- Joins two aluminium rails at a right angle in the base frame of a laser engraver and keeps the frame square.
- Datum: the line where the two rails' inner faces meet. Each face has a slot along it, 6.2 mm wide with a 9.2 mm mouth, that takes M5 slot nuts with cap screws (head 8.5 mm).
- The slots lie at 20 mm pitch, and a second bracket sits directly above the first.
- A moving laser head passes the corner; stay within 23 mm of the datum, measured along the bisector.
- Load: a 50 N push along one side rail, with the rails 1115 mm apart, shared by eight brackets: 50 x 1115 / 8 = 7 N m each, opening or closing.
- Indoor use, some smoke.
- 4,000 a year.

Seven newton metres on a small angle calls for ribs, not a bent strip. At 4,000 a year a die-casting in A380 gives ribs and screw slots in one shot.

The legs are 28 mm long with 3 mm walls, and the width is 19.8 mm so that two brackets stack at 20 mm pitch. A rib closes each side, 2.6 mm thick near the open edge and thicker toward the corner. Across the bisector the ribs are about 22 mm deep, so 7 N m gives roughly 15 MPa.

The die opens along the bisector. Core pins in that direction pass through both legs and form the screw slots, about 12 x 6 mm, without slides. The slots' length makes up for their 45° walls and leaves some room to square the frame. Draft is 1.2° outside and 4° in the pocket. The bracket's edge reaches 22 mm along the bisector, inside the 23 mm allowed.

CAD program (build123d, mm):

```python
"""Corner bracket."""

import math
from build123d import *

CLEAR = {2.5: 2.9, 3: 3.4, 4: 4.5, 5: 5.5}
BRACKET_LEG, BRACKET_W, BRACKET_WALL, BRACKET_RIB = 28, 19.8, 3, 2.6
BRACKET_SCREW, BRACKET_SLOT = 18, 11
BRACKET_DRAFT, BRACKET_CORE_DRAFT = 1.2, 4
BOTH = (-1, 1)


def outline(points):
    """A polygon from corners (x, y) or (x, y, radius)."""
    with BuildSketch(mode=Mode.PRIVATE) as sketch:
        turn = sum(a[0] * b[1] - a[1] * b[0] for a, b in zip(points, points[1:] + points[:1]))
        Polygon(*[p[:2] for p in (points if turn > 0 else points[::-1])], align=None)
        for r in sorted({p[2] for p in points if len(p) > 2}):
            fillet([v for v in sketch.vertices() if any(p[2:] == (r,) and math.dist(p[:2], (v.X, v.Y)) < 1e-6 for p in points)], r)
    return sketch.sketch


def mirrored(half):
    """The corners of a section from those of its right half."""
    return half + [(-p[0], *p[1:]) for p in reversed(half)]


BRACKET_PARTING = BRACKET_LEG * math.sqrt(0.5)  # the die opens along the legs' bisector, z


def bracket_body():
    """The solid wedge: its apex at the origin, the legs at 45 degrees."""
    k, lean, tip = math.sqrt(0.5), math.tan(math.radians(BRACKET_DRAFT)), BRACKET_WALL * math.sqrt(0.5)
    top, half = BRACKET_PARTING + tip, BRACKET_W / 2
    with BuildPart() as body:
        with BuildSketch(Plane.XZ):
            add(outline([(0, 0, 1.5), *mirrored([(BRACKET_LEG * k, BRACKET_PARTING), (BRACKET_LEG * k - tip, top, 1)])]))
        extrude(amount=half, both=True)
        with BuildSketch(Plane.YZ):
            add(outline(mirrored([(half - lean * BRACKET_PARTING, 0), (half, BRACKET_PARTING), (half - 3 * lean * tip, top)])))
        extrude(amount=BRACKET_LEG, both=True, mode=Mode.INTERSECT)
    return body.part


def bracket_core():
    """The pocket between the ribs, with the pins that form both screw slots."""
    k, lean = math.sqrt(0.5), math.tan(math.radians(BRACKET_CORE_DRAFT))
    floor, top, half = BRACKET_WALL / k, BRACKET_LEG, BRACKET_W / 2 - BRACKET_RIB
    with BuildPart() as core:
        with BuildSketch(Plane.XZ):
            add(outline([(0, floor, 2), (top - floor, top), (floor - top, top)]))
        extrude(amount=BRACKET_W, both=True)
        with BuildSketch(Plane.YZ):
            add(outline(mirrored([(half - lean * BRACKET_PARTING, 0), (half + lean * (top - BRACKET_PARTING), top)])))
        extrude(amount=BRACKET_LEG, both=True, mode=Mode.INTERSECT)
        fillet([e for e in core.edges() if e.center().Z < top - 1 and abs(e.center().Y) > 1], 1)
        for s in BOTH:
            with BuildSketch(Plane.XY.offset(floor)), Locations((s * (BRACKET_SCREW - BRACKET_WALL / 2) * k, 0)):
                RectangleRounded(BRACKET_SLOT * k - 0.6, CLEAR[5] - 0.6, 1.5)
            extrude(amount=top - floor, taper=-BRACKET_CORE_DRAFT)
    return core.part


body, core = bracket_body(), bracket_core()
with BuildPart() as bracket:
    add(body)
    add(core, mode=Mode.SUBTRACT)

result = bracket.part
```
